If a spin coater's waste line blocks, resist and solvent spill into a steel well, and this part must collect them at the well's lowest edge and pass them by gravity to an overflow pipe before they reach the spindle. It fits a 17 mm hole in the well's 1 mm floor, square to that floor, which slopes 3°. With the floor's underside as datum, the steel pipe, 12.7 mm outside and 10.7 mm bore, leaves towards the rear at 8° below square to the part's axis, crossing it 11 mm down and ending 7.5 mm from the crossing; 150 sets a year.

This drain matters most when something else has failed, so nothing in it may hold liquid back. I turn it from stainless 304, which stands the solvents and welds to both well and pipe.

The 16.9 mm neck is 1 mm high and ends flush with the well's floor, so there is no rim to climb. A 20 mm shoulder bears on the underside, 1.5 mm all round the hole. The cup is 13 mm in bore and 16 mm deep below the shoulder; the 10.7 mm outlet cuts 0.3 mm below its floor and matches the pipe's bore.

The pipe sits in a 12.8 mm counterbore that stops 7.5 mm from the axis, 1 mm short of the cup. A 20 mm body just surrounds it: at the counterbore's flanks the outside lies at √(10² - 6.4²) = 7.7 mm. With 19 mm it would be 7.0 mm, and the joint would gape. The body is 22 mm long, 3 mm beyond the counterbore's lowest point.

The model, in build123d:

```python
"""Overflow socket. Sump in the well's gutter. Origin: its shoulder, under the well."""

from build123d import *

DRILL_POINT = 0.3
EDGE = 0.5  # chamfer on turned edges
WELD_PLAY = 0.1
WELL_T = 1
OVERFLOW_TILT = 8
SUMP_D, SUMP_H, SUMP_BORE, SUMP_DEPTH, SUMP_HOLE = 20, 22, 13, 16, 17
OVERFLOW_D = 12.7
OVERFLOW_BORE = 10.7
OVERFLOW_DROP = 11
OVERFLOW_SEAT = 7.5
UP = (Align.CENTER, Align.CENTER, Align.MIN)
DOWN = (Align.CENTER, Align.CENTER, Align.MAX)
CUT = Mode.SUBTRACT
SUMP_OUTLET = Pos(0, 0, -OVERFLOW_DROP) * Rot(-90 - OVERFLOW_TILT, 0, 0)


def drill(places, d, depth, blind=False):
    """Holes from each place into the piece; a blind one ends in the drill's point."""
    with Locations(*places):
        Cylinder(d / 2, depth, align=DOWN, mode=CUT)
        if blind:
            with Locations((0, 0, -depth)):
                Cone(0, d / 2, DRILL_POINT * d, align=DOWN, mode=CUT)


def boss(d, z0, z1, places=((0, 0),), mode=Mode.ADD):
    """Round bosses or bores between two heights."""
    with Locations(*[(x, y, z0) for x, y in places]):
        Cylinder(d / 2, z1 - z0, align=UP, mode=mode)


with BuildPart() as socket:
    boss(SUMP_D, -SUMP_H, 0)
    chamfer(socket.edges().group_by(Axis.Z)[0], EDGE)
    boss(SUMP_HOLE - WELD_PLAY, 0, WELL_T)
    boss(SUMP_BORE, -SUMP_DEPTH, WELL_T, mode=CUT)
    drill([SUMP_OUTLET * Pos(0, 0, SUMP_D)], OVERFLOW_D + WELD_PLAY, SUMP_D - OVERFLOW_SEAT)
    drill([SUMP_OUTLET * Pos(0, 0, SUMP_D)], OVERFLOW_BORE, SUMP_D)

result = socket.part
```
